A quadcopter's propeller and motor bell turn on this shaft at up to 30,000 rpm, with a 17 N pull along it. From the arm's top face, two bearings of 4 mm bore stand at 3 to 7 mm and 10.2 to 14.2 mm, with inner rings 5.6 mm across; the bell's hub, bored 5.5 mm, runs from 15.2 to 19.6 mm, and on it sit a 6.5 mm high propeller hub of 5.1 mm bore and an M5 lock nut 5.9 mm high. The rotor must come out for service, its keeper must not preload the bearings, and the yearly need is 2,000.

Steps along the shaft do all the locating. The 3.995 mm journal slips through both bearings. A 5.4 mm step rests on the upper inner ring without touching the outer one. A 7 mm collar under the bell takes the propeller nut's clamping force. Above it, a 5.53 mm seat is a 0.03 mm press fit in the hub.

The lower end is tapped M2.5 for a screw and washer. It stands 0.1 mm out past the lower bearing's face, so the washer seats on the shaft and the bearings keep 0.1 mm of end float however hard the screw is tightened. The thread's section there is 7.6 mm², so 17 N gives about 2 MPa.

The top is 5 mm for the M5 thread and ends 0.2 mm past the nut, through its locking insert. A 2.05 mm bore saves weight and is also the tapping hole.

Stainless 420 is turned and threaded soft, then hardened, and the journal and seat are ground.

The model, in CadQuery:

```python
"""Motor shaft. Hollow: journal, collar under the bell, press seat, M5 for the propeller nut; M2.5 in the lower end."""

import cadquery as cq

RING_Z = (6.2, 15.2)
TUBE_TOP = 14.2
LOWER_BEARING_Z = 3
BELL_SEAT = (5.5, 19.6)
JOURNAL_D, STEP_D, COLLAR_D, COLLAR_Z, HUB_SEAT_D = 3.995, 5.4, 7, 14.5, 5.53  # the journal slips through its bearings
SHAFT_D = 5
SHAFT_TOP = 32.2
SHAFT_BORE = 2.05
END_SCREW = (2.5, 5)
END_THREAD = 6
END_FLOAT = 0.1  # the washer seats on the shaft's end, so its screw can't crush the bearings
SHAFT_FOOT = LOWER_BEARING_Z - END_FLOAT


foot, seat_top = SHAFT_FOOT, BELL_SEAT[1] - 0.3
shaft = (
    cq.Workplane("XZ")
    .polyline([(END_SCREW[0] / 2, foot), (JOURNAL_D / 2 - 0.2, foot), (JOURNAL_D / 2, foot + 0.2), (JOURNAL_D / 2, TUBE_TOP),
               (STEP_D / 2, TUBE_TOP), (STEP_D / 2, COLLAR_Z), (COLLAR_D / 2, COLLAR_Z), (COLLAR_D / 2, RING_Z[1]),
               (HUB_SEAT_D / 2, RING_Z[1]), (HUB_SEAT_D / 2, seat_top - 0.5), (SHAFT_D / 2, seat_top),
               (SHAFT_D / 2, SHAFT_TOP - 0.5), (SHAFT_D / 2 - 0.5, SHAFT_TOP), (SHAFT_BORE / 2, SHAFT_TOP),
               (SHAFT_BORE / 2, foot + END_THREAD), (END_SCREW[0] / 2, foot + END_THREAD)])
    .close()
    .revolve(360, (0, 0), (0, 1))
)

result = shaft
```
